Housing of an oil-filled right-angle gearbox, 400 a year. Datum: output axis X, mid-plane x = 0, Y toward the motor, Z up.

- A second shaft runs parallel at Y 82. The gears are 134.4 and 99 mm across.
- Bearing covers seat at x = ±48, with spigots of 136 and 64 mm on the two axes. M6 bolts: five at radius 74.5 (42° from Y, then every 60°), four at radius 39 (65, 115, 245, 295°). The left cover is the right one turned over about Y.
- Motor adapter: face at Y 172, spigot 80 x 30, four M8 on a 68 mm square, 6 mm dowel at x -19, Z -41. An oil channel runs along the bottom of its bore, down to Z -36, and must be flooded.
- Machine bed: at Z +90 or -90, M12 at x ±52, Y -52 and 134.
- Cap: 62 mm, closes a spare input on top over the second shaft, amid four M8 on a 54 mm square. Its rim, 63.4 mm across, stands 2.5 mm above the face it is pressed into.
- Right side: breather and three oil plugs M10 x 1; M8 for a lug at Y 112, Z 60.

Peak load: 270 Nm, and 2,000 N crosswise at x = -155.

The shafts must stay parallel under an overhung load, so I want one stiff box. Grey iron, sand cast on a single core and parted at x = 0, suits 400 a year.

The side walls are about 9 mm thick, with 1.5° of draft outside. The core leaves 2.5 to 3 mm on the radius of each opening. Opposite openings are then finished in line, which sets both shafts true to each other. The 136 mm opening also lets the big gear in.

The feet are 14 mm thick and tapped M12, since a nut would foul the wall. If the shaft load pulls away from the bed, the near pair of screws shares 2,000 x 218.5 / 115.5 = 3.8 kN about the far foot edge, which is little for M12.

Pressed into the top face itself, the cap's rim would stand 2.5 mm above the feet, and the case couldn't sit on a flat bed at Z +90. So the mouth of the cap's bore is sunk 3 mm deep and 64 mm across, with the lead-in below it. The rim then stays 0.5 mm clear of the bed, and 2.2 mm of iron is left to the M8 threads.

The wall at the motor is 24 mm thick, so the M8 threads can be 18 mm deep and still end short of the oil. Pockets 8 mm deep beside a central rib take iron out of the top, underside and end.

CAD program (FreeCAD, mm):

```python
"""Case."""

import FreeCAD as App
import Part
from FreeCAD import Vector
from math import cos, radians, sin, sqrt, tan

DRAFT = tan(radians(1.5))
PITCH = {3: 0.5, 4: 0.7, 5: 0.8, 6: 1, 8: 1.25, 10: 1.5, 12: 1.75}
TAP_DRILL = {3: 2.5, 4: 3.3, 5: 4.2, 6: 5, 8: 6.8, 10: 8.5, 12: 10.2}
DRILL_POINT = 140
DOWEL_D = 6
ORIGIN, X, Y, Z = Vector(0, 0, 0), Vector(1, 0, 0), Vector(0, 1, 0), Vector(0, 0, 1)


def polar(radius, angle, centre=(0, 0)):
    return centre[0] + radius * cos(radians(angle)), centre[1] + radius * sin(radians(angle))


def corners(x, y):
    return [(x, y), (-x, y), (-x, -y), (x, -y)]


SHAFT_HEIGHT = 90  # from a shaft to the faces beside it
CENTRES = 82  # from the output shaft to the intermediate shaft
INPUT_FACE = CENTRES + SHAFT_HEIGHT
FOOT_X, FOOT_T = 63.5, 14
FOOT_THREAD, FOOT_TAP_DEPTH = 12, 18  # the foot holes are tapped through, as a nut has no room beside the wall
FOOT_HOLE_X, FOOT_HOLE_OUT = 52, 52
FOOT_HOLES = [(x, y) for y in (-FOOT_HOLE_OUT, CENTRES + FOOT_HOLE_OUT) for x in (-FOOT_HOLE_X, FOOT_HOLE_X)]
FOOT_EDGE, FOOT_KNEE_X = 29, 50  # a foot's inner edge from its shaft, and where that edge turns off at 45 degrees
CORNER_Y, CORNER_Z, CORNER_TAPER = 5.5, 7.5, 0.05
WALL_X, SEAT_X, RIB_X, LIP_Z, POCKET, CAST_FILLET = 47, 48, 12, 65, 8, 3
PAD_HALF, PAD_CORNER = 41, 8
CAP_BORE, CAP_HOLE_OFFSET, CAP_HOLE_DEPTH = 62, 27, 16
CAP_SINK_D, CAP_SINK = 64, 3  # the bore's mouth is sunk, so that the cap's rim stays clear of a bed on top
CAP_HOLES = [(x, CENTRES + y) for x, y in corners(CAP_HOLE_OFFSET, CAP_HOLE_OFFSET)]
ROOM_X, ROOM_WALL, FAR_WALL, SEAT_RING_X, TOP_BOSS_Z, INPUT_BOSS = 38, 15, 9, 31, 68, 24  # the gear room
BIG_OPENING, SMALL_OPENING, SEAT_CLEAR_R = 68, 32, 83
OPENING = (BIG_OPENING, SMALL_OPENING, 9.5)  # both radii and that of the waist
INPUT_BORE, INPUT_BORE_DEPTH, INPUT_SCREW_DEPTH = 80, 32, 18
INPUT_SCREWS, INPUT_DOWEL, DOWEL_DEPTH = corners(34, 34), (19, -41), 10
PLUG_THREAD = 10
PLUG_SPOT_D = 16
PLUG_FACE_X = 46.5
PLUG_DEPTH = 12
BREATHER_AT, END_PLUG_AT = (79, 58), (-69, -62)  # the end plug drains a unit that stands with its motor up
LEVEL_AT, DRAIN_AT = (137, -8), (85, -71)  # the oil floods the adapter's lower channel, and drains at the floor of the gear room
OIL_PLUGS = [LEVEL_AT, END_PLUG_AT, DRAIN_AT]
LUG_AT, LUG_TAP_DEPTH, LUG_BOSS_X = (112, 60), 13, 26
COVER_BIG_R = 80
COVER_SMALL_R = 46
RIM_CIRCLE, NOSE_CIRCLE, COVER_TAP_DEPTH = 74.5, 39, 9
RIM_BOLTS = [polar(RIM_CIRCLE, 42 + 60 * k) for k in range(5)]
NOSE_BOLTS = [polar(NOSE_CIRCLE, a, (CENTRES, 0)) for a in (65, 115, 245, 295)]


def polygon(points):
    return Part.Face(Part.makePolygon(points + points[:1]))


def placed(shape, plane, at=(0, 0)):
    """The shape moved to a point of a plane."""
    return shape.translated(Vector(at[0], at[1], 0)).transformed(plane.toMatrix())


def point_length(d):
    return d / 2 / tan(radians(DRILL_POINT / 2))


def blind_hole(d, depth, drill, drill_depth):
    """A hole down from z = 0, tapped or reamed to d, with the drilled hole and its point below."""
    profile = [(0, 0), (d / 2, 0), (d / 2, -depth), (drill / 2, -depth), (drill / 2, -drill_depth), (0, -drill_depth - point_length(drill))]
    return polygon([Vector(r, 0, z) for r, z in profile]).revolve(ORIGIN, Z, 360)


def tapped(size, depth):
    return blind_hole(size, depth, TAP_DRILL[size], depth + 2 * PITCH[size])


def reamed(d, depth):
    return blind_hole(d, depth, d - 0.2, depth + 1)


def eight(big, small, start, end, taper):
    """Two cones side by side, on the output and intermediate axes, that narrow by taper from start to end."""
    first, second = [Part.makeCone(r, r - taper, end - start, Vector(0, 0, start)) for r in (big, small)]
    second.rotate(ORIGIN, Z, 180)  # both seams lie inside the other cone
    second.translate(Vector(CENTRES, 0, 0))
    return first.fuse(second).removeSplitter()


def eight_outline(sizes):
    """Two circles on the output and intermediate axes, joined by a round waist."""
    big, small, waist = sizes
    x = ((big + waist) ** 2 - (small + waist) ** 2 + CENTRES ** 2) / (2 * CENTRES)
    y = sqrt((big + waist) ** 2 - x ** 2)
    centre = Vector(x, y, 0)
    to_big = Vector(-x, -y, 0).normalize()
    to_small = Vector(CENTRES - x, -y, 0).normalize()
    start = centre + to_big * waist
    middle = centre + (to_big + to_small).normalize() * waist
    end = centre + to_small * waist
    low_start, low_middle, low_end = [Vector(p.x, -p.y, 0) for p in (start, middle, end)]
    arcs = [
        Part.Arc(start, Vector(-big, 0, 0), low_start),
        Part.Arc(low_start, low_middle, low_end),
        Part.Arc(low_end, Vector(CENTRES + small, 0, 0), end),
        Part.Arc(end, middle, start),
    ]
    return Part.Face(Part.Wire([arc.toShape() for arc in arcs]))


def side_plane(side, x):
    """Looking at the right (1) or left (-1) side from outside; the left cover is the right one turned over."""
    return App.Placement(Vector(side * x, 0, 0), App.Rotation(Vector(0, 1, 0), Vector(0, 0, side), Vector(side, 0, 0), "ZXY"))


INPUT_PLANE = App.Placement(Vector(0, INPUT_FACE, 0), App.Rotation(Vector(-1, 0, 0), Vector(0, 0, 1), Vector(0, 1, 0), "ZXY"))


def rounded_box(x0, x1, y0, y1, half_z):
    """A pocket that opens toward +x, with draft and round corners."""
    more = (x1 - x0) * DRAFT
    pocket = Part.makeWedge(-y1, x0, -half_z, -half_z - more, -y1 - more,
                            -y0, x1, half_z, half_z + more, -y0 + more)
    pocket.rotate(ORIGIN, Z, -90)
    return pocket.makeFillet(CAST_FILLET, pocket.Edges)


def top_pocket():
    """The pocket between rib, feet and the pad of the spare input."""
    floor, near, far, pad = SHAFT_HEIGHT - POCKET, -FOOT_EDGE, CENTRES + FOOT_EDGE, CENTRES - PAD_HALF
    knee, out = FOOT_KNEE_X, FOOT_X + 6
    plan = [(RIB_X, near + (knee - RIB_X) * DRAFT), (knee, near), (out, near), (out, far), (knee, far), (PAD_HALF, far - (knee - PAD_HALF) * DRAFT),
            (PAD_HALF, pad + PAD_CORNER), (PAD_HALF - PAD_CORNER, pad), (RIB_X, pad - (PAD_HALF - PAD_CORNER - RIB_X) * DRAFT)]
    pocket = polygon([Vector(x, y, floor - 5) for x, y in plan]).extrude(Vector(0, 0, 25))
    upright = [e for e in pocket.Edges if e.BoundBox.ZLength > 20 and e.CenterOfMass.x < PAD_HALF + 1]
    pocket = pocket.makeFillet(CAST_FILLET + 1, upright)
    below = [(0, floor + RIB_X * DRAFT), (80, floor - (80 - RIB_X) * DRAFT), (80, 0), (0, 0)]
    pocket = pocket.cut(polygon([Vector(x, -50, z) for x, z in below]).extrude(Vector(0, 200, 0)))
    bottom = min(pocket.Faces, key=lambda f: f.CenterOfMass.z)
    return pocket.makeFillet(CAST_FILLET, [e for e in bottom.Edges if e.CenterOfMass.x < out - 1])


def case_outside():
    """The outside of the case, parted at x = 0."""
    body, out, turn = SHAFT_HEIGHT - POCKET, FOOT_X + 10, FOOT_X + 10 - FOOT_KNEE_X
    near, far, lean = -FOOT_EDGE, CENTRES + FOOT_EDGE, (FOOT_KNEE_X - WALL_X) * DRAFT
    waist = [(WALL_X, near + lean), (FOOT_KNEE_X, near), (out, near - turn), (out, far + turn), (FOOT_KNEE_X, far), (WALL_X, far - lean)]
    half = Part.makeBox(FOOT_X, CENTRES + 2 * SHAFT_HEIGHT, 2 * SHAFT_HEIGHT, Vector(0, -SHAFT_HEIGHT, -SHAFT_HEIGHT))

    # the long corners are cut off, and more so toward the feet
    slant = Vector(0, CORNER_Y, -CORNER_Z)
    edge = INPUT_FACE - CORNER_Y
    x0, x1 = -1, FOOT_X + 1
    plan = [(x0, edge - x0 * CORNER_TAPER), (x1, edge - x1 * CORNER_TAPER), (x1, edge + 30), (x0, edge + 30)]
    corner = polygon([Vector(x, y, SHAFT_HEIGHT) - slant for x, y in plan]).extrude(slant * 4)
    for tool in (corner, corner.mirror(Vector(0, CENTRES / 2, 0), Y)):
        half = half.cut(tool).cut(tool.mirror(ORIGIN, Z))

    pocket = top_pocket()
    for tool in (
        pocket,
        pocket.mirror(ORIGIN, Z),
        polygon([Vector(x, y, -100) for x, y in waist]).extrude(Vector(0, 0, 200)),
        rounded_box(WALL_X, out, -body + 1, CENTRES + body - 1, SHAFT_HEIGHT - FOOT_T),
        rounded_box(WALL_X, out, -120, INPUT_FACE + 30, LIP_Z + (WALL_X - RIB_X) * DRAFT),
        rounded_box(RIB_X, out, -120, -body, LIP_Z),
    ):
        half = half.cut(tool)
    # seat of the side cover
    seat = eight(COVER_BIG_R, COVER_SMALL_R, WALL_X - 2, SEAT_X, (SEAT_X - WALL_X + 2) * DRAFT)
    half = half.fuse(placed(seat, side_plane(1, 0))).removeSplitter()
    return half.fuse(half.mirror(ORIGIN, X)).removeSplitter()


def gear_room():
    """The room for the gears."""
    half, far = SHAFT_HEIGHT - ROOM_WALL, INPUT_FACE - FAR_WALL
    room = Part.makeBox(2 * ROOM_X, far + half, 2 * half, Vector(-ROOM_X, -half, -half))
    # boss of the input bore
    room = room.cut(Part.makeBox(100, 2 * INPUT_BOSS, 94, Vector(-50, INPUT_FACE - INPUT_BOSS, -47)))
    # boss of the spare input
    room = room.cut(Part.makeBox(100, 2 * PAD_HALF - 6, 2 * (SHAFT_HEIGHT - TOP_BOSS_Z), Vector(-50, CENTRES - PAD_HALF + 3, TOP_BOSS_Z)))
    room = room.makeFillet(2.4, room.Edges)
    # rings that take the cover bolts
    ring = eight(COVER_BIG_R + 1, COVER_SMALL_R, SEAT_RING_X, ROOM_X + 1, -1)
    for side in (1, -1):
        room = room.cut(placed(ring, side_plane(side, 0)))
    return room.cut(Part.makeCylinder(10, 20, Vector(LUG_BOSS_X, *LUG_AT), X))


def lead_in(d):
    return Part.makeCone(d / 2 - 0.5, d / 2 + 1, 1.5, Vector(0, 0, -1.5))


tools = [gear_room()]

tools.append(placed(Part.makeCylinder(INPUT_BORE / 2, INPUT_BORE_DEPTH, Vector(0, 0, -INPUT_BORE_DEPTH)), INPUT_PLANE))
tools.append(placed(lead_in(INPUT_BORE), INPUT_PLANE))
for at in INPUT_SCREWS:
    tools.append(placed(tapped(8, INPUT_SCREW_DEPTH), INPUT_PLANE, at))
tools.append(placed(reamed(DOWEL_D, DOWEL_DEPTH), INPUT_PLANE, INPUT_DOWEL))

sink_z = SHAFT_HEIGHT - CAP_SINK
tools.append(Part.makeCylinder(CAP_SINK_D / 2, CAP_SINK, Vector(0, CENTRES, sink_z)))
tools.append(Part.makeCylinder(CAP_BORE / 2, sink_z - TOP_BOSS_Z + 1, Vector(0, CENTRES, TOP_BOSS_Z - 1)))
tools.append(lead_in(CAP_BORE - 1).translated(Vector(0, CENTRES, sink_z)))
for x, y in CAP_HOLES:
    tools.append(tapped(8, CAP_HOLE_DEPTH).translated(Vector(x, y, SHAFT_HEIGHT)))

for x, y in FOOT_HOLES:
    hole = tapped(FOOT_THREAD, FOOT_TAP_DEPTH)
    if x < 0:
        hole.rotate(ORIGIN, Z, 180)  # the seam faces away from the wall
    hole.translate(Vector(x, y, SHAFT_HEIGHT))
    tools += [hole, hole.rotated(ORIGIN, Y, 180)]

through = eight_outline(OPENING).translated(Vector(0, 0, -SEAT_X)).extrude(Vector(0, 0, 2 * SEAT_X))
tools.append(placed(through, side_plane(1, 0)))
for side in (1, -1):
    plane = side_plane(side, SEAT_X)
    tools.append(placed(Part.makeCylinder(SEAT_CLEAR_R, FOOT_X - SEAT_X), plane))
    tools.append(placed(eight(BIG_OPENING - 1, SMALL_OPENING - 1, -1.5, 0, -1.5), plane))
    for at in RIM_BOLTS + NOSE_BOLTS:
        tools.append(placed(tapped(6, COVER_TAP_DEPTH), plane, at))

plane = side_plane(1, PLUG_FACE_X)
for at in [BREATHER_AT] + OIL_PLUGS + [LUG_AT]:
    tools.append(placed(Part.makeCylinder(PLUG_SPOT_D / 2, 5), plane, at))
for at in [BREATHER_AT] + OIL_PLUGS:
    tools.append(placed(Part.makeCylinder(PLUG_THREAD / 2, PLUG_DEPTH, Vector(0, 0, -PLUG_DEPTH)), plane, at))
tools.append(placed(tapped(8, LUG_TAP_DEPTH), plane, LUG_AT))

case = case_outside()
for tool in tools:
    case = case.cut(tool)

result = case.removeSplitter()
Part.show(result)
```
